This part ties together the front ends of two upright side plates in a sprung wheel frame, and carries a tape sensor. Measure from the plates' front ends backwards, from their lower edges upwards, and sideways from the middle.

The plates' inner faces are at ±107, and their front ends are 80 high. Each can have a blind pocket 5 deep, centred 48 back and 26 up. The sensor takes two M4 screws at ±30, 68 up, at the front ends. Spring struts at ±82.5, 30 across, reach 33 back at the pockets' height. The motors start 85 back.

When the springs close, a 22 mm upright encoder comes down in the middle, its axis 9 back and its lower end 65 up.

The frame must stay square with 2,400 N on one wheel; a bar behind the motors takes most of that twist. Dusty floors, 500 a year.

One folded sheet can be both the tie and the sensor's wall. I use 4 mm S235, laser-cut and bent once to a 4 mm inside radius.

The floor is T-shaped. In front it is 100 mm wide, which passes between the struts. From 35 to 61 back, behind the strut seats, it widens to the full 214 mm. Tabs 16 mm wide and 4 mm long enter the side plates' pockets. Their shoulders set the width before welding, and the blind pockets leave the outer faces clean. The inner corners of the T have 8 mm radii.

The wall stands flush with the plates' front ends and reaches their 80 mm height. A 25 mm notch, open at the top, lets the encoder come down. Its mouth flares with 18 mm radii. The two 4.5 mm sensor holes lie in the metal left on either side.

CAD program (CadQuery, mm):

```python
"""Front bracket. Its underside lies on z = 0, 24 above the side plates' lower edges, and the outside of its wall on y = 0, at their front ends.

SIDE_END_Z, BRACKET_LOW, BRACKET_ARM_Y, NOTCH_Z and SENSOR_Z count from the wheel's axle, which lies 115 back and 55 up.
"""

import cadquery as cq

SIDE_X, SIDE_T = 119, 12
SIDE_IN = SIDE_X - SIDE_T
SIDE_L = 230
SIDE_END_Z = 25
SHEET_T = 4
ARM_TAB_W = 16
ARM_TAB_L = 4
BRACKET_W, BRACKET_LOW, BRACKET_R = 100, -31, 4
BRACKET_ARM_Y, BRACKET_ARM_W, BRACKET_ARM_R = -54, 26, 8
NOTCH_W, NOTCH_Z, NOTCH_FLARE = 25, 0, 18
SENSOR_PITCH, SENSOR_Z, SENSOR_HOLE = 60, 13, 4.5  # magnetic tape sensor of the vehicle
ARM_TAB_Y = BRACKET_ARM_W / 2 - BRACKET_ARM_Y
BEND, FLOOR_L = BRACKET_R + SHEET_T, SIDE_L / 2 + BRACKET_ARM_Y


def floor(width, arm, root):
    """The floor of a cross member, with its two arms and their tabs."""
    length = FLOOR_L - BRACKET_ARM_W + arm
    arms = (
        cq.Workplane("XY")
        .center(0, length - arm / 2)
        .rect(2 * SIDE_IN, arm)
        .extrude(SHEET_T)
    )
    tabs = (
        cq.Workplane("XY")
        .center(0, SIDE_L / 2 - ARM_TAB_Y)
        .rect(2 * (SIDE_IN + ARM_TAB_L), ARM_TAB_W)
        .extrude(SHEET_T)
    )
    roots = cq.selectors.BoxSelector(
        (-width / 2 - 1, length - arm - 1, 0),
        (width / 2 + 1, length - arm + 1, SHEET_T),
    )
    return (
        cq.Workplane("XY")
        .center(0, length / 2)
        .rect(width, length)
        .extrude(SHEET_T)
        .union(arms)
        .edges("|Z")
        .edges(roots)
        .fillet(root)
        .union(tabs)
    )


def front_wall():
    height = SIDE_END_Z - BRACKET_LOW
    notch = NOTCH_Z - BRACKET_LOW
    notch_corners = cq.selectors.BoxSelector(
        (-NOTCH_W / 2 - 1, 0, height - 1),
        (NOTCH_W / 2 + 1, SHEET_T, height + 1),
    )
    return (
        cq.Workplane("XZ")
        .moveTo(-BRACKET_W / 2, 0)
        .lineTo(BRACKET_W / 2, 0)
        .lineTo(BRACKET_W / 2, height)
        .lineTo(NOTCH_W / 2, height)
        # the slew encoder dips into this notch
        .lineTo(NOTCH_W / 2, notch)
        .threePointArc((0, notch - NOTCH_W / 2), (-NOTCH_W / 2, notch))
        .lineTo(-NOTCH_W / 2, height)
        .lineTo(-BRACKET_W / 2, height)
        .close()
        .extrude(-SHEET_T)
        .edges("|Y")
        .edges(notch_corners)
        .fillet(NOTCH_FLARE)
        .faces("<Y")
        .workplane(origin=(0, 0, SENSOR_Z - BRACKET_LOW))
        .rarray(SENSOR_PITCH, 1, 2, 1)
        .hole(SENSOR_HOLE)
    )


bracket = (
    floor(BRACKET_W, BRACKET_ARM_W, BRACKET_ARM_R)
    .union(front_wall())
    .edges(cq.selectors.NearestToPointSelector((0, SHEET_T, SHEET_T)))
    .fillet(BRACKET_R)
    .edges(cq.selectors.NearestToPointSelector((0, 0, 0)))
    .fillet(BEND)
)

result = bracket
```
